Lower case of a 1.2 kg plug-in power supply. Datum: x forward from the rear face, y right from centre as seen from the front, z up from the underside; mm.

- Slides in a smooth bay 102.4 wide; side faces at y ±50.8.
- Board spacers, 4.2 diameter, pressed in at x/y 111/-43, 173.5/-43, 90/-22, 91/43, 144.5/43, 7.5/±30. M4 earth stud: 191/-42.
- Rear connector, y ±25.2, z 11.3-19.7, arrives from above.
- Fan: x 187-215, y -14.5 to 25.5, z 0.5-40.5.
- Cover: top z 41, 45° rear slope ending at x 15, rear lip down to z 21.7. M2.5 screws each side, x/z 11/28.5, 36/34, 83/34, 185.5/34. Its 1 mm edge tabs: x 59-74.5 left, 62.5-78 right; both sides 155-170.5, 208-216.
- Front panel at x 216: M2.5 at x/z 211/16; M3 below at x/y 211/±36.5. Pull 100 N.
- Latch, right wall: 2.5 rivets x 155 and 167, z 7.5; moving catch x 197.5-205.5, z 12.5-13.3, on a bend that enters the wall from z 11.5.
- Some air leaves rearward; slots 5 wide at most.
- 10,000 yearly.

The tray ties board, front and cover together, so I fold floor, two side walls and a low rear wall from one blank of 1 mm galvanised steel DX51D. At 10,000 a year a die can pierce, countersink and fold it; the rear wall follows on a brake.

The rear wall is 21.5 mm high. Its opening is 52 mm wide and open at the top, so the connector drops in with 0.8 mm a side. Eight slots, 2.2 × 12 mm, let air out beside it.

The fan is taller than the space between the skins, so the floor has a window 41 mm wide, open to the front. Notches 1 mm deep in the walls take the cover's tabs with 0.2 mm at each closed end. The catch's window leaves it 0.7 mm of play at either end.

All screw and rivet heads must lie flush in the bay. The countersinks are 120°, at most 0.72 mm deep, and leave metal under the head.

CAD program (CadQuery, mm):

```python
"""Tray."""

import math
import cadquery as cq

LENGTH, WIDTH, HEIGHT = 216, 101.6, 41
SHEET, BEND_R, RELIEF, GAP = 1, 1, 1, 0.2
SIDES = NEAR, FAR = -1, 1
OUTSIDE = WIDTH / 2
BEND = BEND_R + SHEET
SLOPE, REAR_WALL = 15, 21.5
COVER_TABS = {NEAR: [(59, 74.5), (155, 170.5), (208, LENGTH)], FAR: [(62.5, 78), (155, 170.5), (208, LENGTH)]}
VENTS = 23
VENT_PITCH = 4
VENT_W = 2.2
VENT_R = 0.8
REAR_VENTS, REAR_VENT_L = 4, 12
HEAD_ANGLE = 120
COUNTERSINKS = {3: (6, 3.5), 2.5: (5, 2.8)}  # mouth, hole
FRONT_SCREW_X, TOP_SCREW_Y, PANEL_SCREW_Z = LENGTH - 5, 36.5, 16
SKIRT_SCREW_X, SKIRT_SCREW_Z, SLOPE_SCREW = (36, 83, 185.5), 34, (11, 28.5)
FAN = 40
FAN_L = 28
FAN_Y = 5.5
FAN_PLAY = 0.5
FAN_X, FAN_WINDOW = LENGTH - SHEET - FAN_L, FAN + 2 * FAN_PLAY
LATCH_T = 0.8
LATCH_W = 8
LATCH_Z = 7.5
LATCH_RIVET_X = (155, 167)
CATCH_X = (197.5, 205.5)
CATCH_PLAY = 0.7
OUT_PITCH = 4.2
OUT_WAYS = 12
OUT_Z = 15.5
EARS = [(7.5, side * 30) for side in SIDES]  # screwed through the board to the tray
STANDOFF_D = 4.2
BOARD_SCREWS = [(111, -43), (173.5, -43), (90, -22), (91, 43), (144.5, 43)]
STANDOFFS = BOARD_SCREWS + EARS
EARTH_STUD = (191, -42)
STUD_D = 4

COVER_SCREWS = [SLOPE_SCREW] + [(x, SKIRT_SCREW_Z) for x in SKIRT_SCREW_X]
PANEL_SCREWS = [(FRONT_SCREW_X, PANEL_SCREW_Z)]
LATCH_RIVETS = [(x, LATCH_Z) for x in LATCH_RIVET_X]
FLOOR_SCREWS = [(FRONT_SCREW_X, side * TOP_SCREW_Y) for side in SIDES]


def bend(plane, outside, way):
    """The section of a bend from the floor up to a wall with its outer face at outside."""
    centre = outside - way * BEND
    s = math.sqrt(0.5)
    return (
        plane.moveTo(centre, 0)
        .threePointArc((centre + way * BEND * s, BEND - BEND * s), (outside, BEND))
        .lineTo(centre + way * BEND_R, BEND)
        .threePointArc((centre + way * BEND_R * s, BEND - BEND_R * s), (centre, SHEET))
        .close()
    )


def countersink(part, plane, places, d):
    mouth, hole = COUNTERSINKS[d]
    return part.copyWorkplane(plane).pushPoints(places).cskHole(hole, mouth, HEAD_ANGLE, SHEET)


corner, end = BEND + SHEET / 2, SHEET + GAP

# floor, with the corner reliefs and the fan's opening
tray = (
    cq.Workplane("XY")
    .polyline([
        (BEND, corner - OUTSIDE),
        (corner, corner - OUTSIDE),
        (corner, BEND - OUTSIDE),
        (LENGTH, BEND - OUTSIDE),
        (LENGTH, FAN_Y - FAN_WINDOW / 2),
        (FAN_X - FAN_PLAY, FAN_Y - FAN_WINDOW / 2),
        (FAN_X - FAN_PLAY, FAN_Y + FAN_WINDOW / 2),
        (LENGTH, FAN_Y + FAN_WINDOW / 2),
        (LENGTH, OUTSIDE - BEND),
        (corner, OUTSIDE - BEND),
        (corner, OUTSIDE - corner),
        (BEND, OUTSIDE - corner),
    ])
    .close()
    .pushPoints(STANDOFFS)
    .circle(STANDOFF_D / 2)
    .pushPoints([EARTH_STUD])
    .circle(STUD_D / 2)
    .extrude(SHEET)
)

# side walls
for side in SIDES:
    wall = [(corner, BEND), (corner, BEND + RELIEF), (end, BEND + RELIEF), (end, HEIGHT - SLOPE + end), (SLOPE, HEIGHT)]
    for start, stop in COVER_TABS[side]:
        wall += [(start - GAP, HEIGHT), (start - GAP, HEIGHT - SHEET), (stop + GAP, HEIGHT - SHEET), (stop + GAP, HEIGHT)]
    wall[-2:] = [(LENGTH, HEIGHT - SHEET), (LENGTH, BEND)]
    tray = tray.union(
        bend(cq.Workplane("YZ", origin=(corner, 0, 0)), side * OUTSIDE, side).extrude(LENGTH - corner)
    ).union(
        cq.Workplane("XZ", origin=(0, side * OUTSIDE, 0)).polyline(wall).close().extrude(side * SHEET)
    )

# rear wall
notch, sill = OUT_WAYS * OUT_PITCH / 2 + 0.8, OUT_Z - OUT_PITCH - 0.8
half = [(OUTSIDE - corner, BEND), (OUTSIDE - corner, BEND + RELIEF), (OUTSIDE, BEND + RELIEF), (OUTSIDE, REAR_WALL),
        (notch, REAR_WALL), (notch, sill)]
tray = tray.union(
    bend(cq.Workplane("XZ"), 0, -1).extrude(OUTSIDE - corner, both=True)
).union(
    cq.Workplane("YZ").polyline(half + [(-y, z) for y, z in half[::-1]]).close().extrude(SHEET)
)

vents = (
    cq.Workplane("YZ")
    .pushPoints([
        (side * (VENTS - REAR_VENTS) * VENT_PITCH / 2 + (i - (REAR_VENTS - 1) / 2) * VENT_PITCH, (REAR_WALL + BEND) / 2)
        for side in SIDES
        for i in range(REAR_VENTS)
    ])
    .rect(VENT_W, REAR_VENT_L)
    .extrude(SHEET)
    .edges("|X")
    .fillet(VENT_R)
)
tray = tray.cut(vents)

# for the catch
top = LATCH_Z + LATCH_W / 2
window = (
    cq.Workplane("XZ", origin=(0, OUTSIDE, 0))
    .center(sum(CATCH_X) / 2, top + (BEND_R + LATCH_T) / 2)
    .rect(CATCH_X[1] - CATCH_X[0] + 2 * CATCH_PLAY, BEND_R + LATCH_T + 2 * CATCH_PLAY)
    .extrude(SHEET)
    .edges("|Y")
    .fillet(0.5)
)
tray = tray.cut(window)

# countersunk from outside
near_wall = cq.Workplane("XZ", origin=(0, -OUTSIDE, 0))
far_wall = cq.Workplane("ZX", origin=(0, OUTSIDE, 0))
underside = cq.Workplane("YX")
tray = countersink(tray, near_wall, COVER_SCREWS + PANEL_SCREWS, 2.5)
tray = countersink(tray, far_wall, [(z, x) for x, z in COVER_SCREWS + PANEL_SCREWS + LATCH_RIVETS], 2.5)
tray = countersink(tray, underside, [(y, x) for x, y in FLOOR_SCREWS], 3)

result = tray
```
